An underwater vehicle pays out its optical tether through the stern, from a coil in a can. This part leads the fibre out, closes the can and holds it in the tail. Datum: the stern's outer face on the axis, z aft.
- Fibre: 0.9 mm, held back with 3 N. It peels from the coil's 62 mm bore, may leave at any angle up to square to the axis, and must not bend tighter than 25 mm.
- Coil: rear face at z -58, outside 104, 137 long.
- Can: bore 104, outside 110, ends at z -48. Three M3 countersunk holes at z -53, 120° apart, the first on top. A cap closes its front, against the coil; the cap's two 18 mm holes, at radius 41 above and below, are covered by the coil's face.
- Stern skin: 5 thick, opening 111. Four M4 threads on radius 63, on the diagonals.
- The can comes out aft with this part. Water must pass freely.
- 40 a year.

The fibre may leave in any direction, so both mouths flare through a right angle on a 30 mm radius, above its 25 mm limit. The flares meet in a 10 mm throat. Two of them and 1 mm of straight make the part 61 long. The inner mouth opens to 70 and runs smoothly into the flat front face. The coil's bore grows from 62 toward 104 as it empties, and the fibre then slides in over that face, so it meets no edge there.

Acetal is smooth, does not swell much in water and turns cleanly. The flares are bored from each end, and the outside is turned to a 44 mm waist to save weight.

A 10 mm spigot, 103.8 across, enters the can and takes the three M3 screws. Behind the waist, a 110 shoulder fills the stern's opening with 0.5 mm all round. The 140 flange lies on the stern under four countersunk M4 screws, so undoing those four frees the whole cassette. Four 14 mm holes through the flange let water in and out of the tail.

They do not reach the can, so water does not yet pass freely there. With the throat as the only way into a full coil's bore, about 0.17 litres of air stays above it, which lifts the stern by 1.7 N at the surface, and as much water stays below it once the vehicle is hoisted. So the designer of the can's front cap is asked for two 6 mm holes into the bore, at radius 26: a vent above and a drain below. They reach out to radius 29 in a bore of radius 31, which leaves about 4 ml of air, or 0.04 N, and 3 mm of wall to the cap's 18 mm holes. The fibre runs aft, away from them, whereas a vent in this part's inner mouth would give it an edge to catch on. The model shows only the fibre guide, without the cap.

The model, in build123d:

```python
"""Fibre guide. Both mouths flare through a right angle."""

from build123d import *

HULL_R = 115
SHELL_T = 5
CAN_D = 110
CAN_T = 3
FLARE_R = 30
THROAT_D = 10
GUIDE_D = 140
GUIDE_T = 3
GUIDE_SPIGOT = 10
GUIDE_SCREW_R = 63
GUIDE_FRONT = GUIDE_T - 2 * FLARE_R - 1
PITCH = {3: 0.5, 4: 0.7, 5: 0.8, 6: 1, 8: 1.25, 10: 1.5, 12: 1.75}  # ISO 261, coarse
CLEAR = {3: 3.4, 4: 4.5, 5: 5.5, 6: 6.6}  # ISO 273, medium
CUT = Mode.SUBTRACT
DOWN = (Align.CENTER, Align.CENTER, Align.MAX)
STARBOARD = Rot(0, 90, 0)


def radial(angle, z, r=HULL_R):
    """A place on a cylinder about Z, looking outward."""
    return Rot(0, 0, angle) * Pos(r, 0, z) * STARBOARD


def circle_of(count, r, z, first=0):
    return [Rot(0, 0, first + 360 / count * k) * Pos(r, 0, z) for k in range(count)]


def outline(points, plane=Plane.XZ):
    """A sketch through corners (u, v), or (u, v, radius) where they are rounded."""
    with BuildSketch(plane) as sketch:
        with BuildLine():
            Polyline([p[:2] for p in points], close=True)
        make_face()
        for u, v, radius in (p for p in points if len(p) == 3):
            fillet(sketch.vertices().sort_by_distance((u, v, 0))[0], radius)
    return sketch.sketch


def turned(points, mode=Mode.ADD):
    """Revolves corners (r, z) about Z."""
    revolve(outline(points), Axis.Z, mode=mode)


def drilled(places, d, depth, above=0.2):
    with Locations(*[place * Pos(0, 0, above) for place in places]):
        Cylinder(d / 2, depth + above, align=DOWN, mode=CUT)


def tapped(places, d, depth):
    """Blind threads, with the tap drill two pitches deeper."""
    drilled(places, d, depth)
    drilled(places, d - PITCH[d], depth + 2 * PITCH[d])


def countersunk(places, d, depth):
    """For ISO 10642 heads."""
    drilled(places, CLEAR[d], depth)
    with Locations(*[place * Pos(0, 0, 0.5) for place in places]):
        Cone(1, 1.12 * d + 0.5, 1.12 * d - 0.5, align=DOWN, mode=CUT)


def can_screws(r):
    return [radial(a, GUIDE_FRONT + GUIDE_SPIGOT / 2, r) for a in range(90, 360, 120)]


throat, spigot, can, shoulder = THROAT_D / 2, CAN_D / 2 - CAN_T - 0.1, CAN_D / 2, GUIDE_FRONT + GUIDE_SPIGOT
with BuildPart() as part:
    turned([(throat, GUIDE_FRONT, FLARE_R), (spigot, GUIDE_FRONT), (spigot, shoulder), (can, shoulder), (can, shoulder + 4), (22, shoulder + 4), (22, -SHELL_T), (can, -SHELL_T), (can, 0),
            (GUIDE_D / 2, 0), (GUIDE_D / 2, GUIDE_T, 2), (throat, GUIDE_T, FLARE_R)])
    tapped(can_screws(spigot), 3, 10)
    countersunk(circle_of(4, GUIDE_SCREW_R, GUIDE_T, 45), 4, GUIDE_T)
    drilled(circle_of(4, 45, GUIDE_T), 14, GUIDE_T + SHELL_T)  # flood holes

result = part.part
```
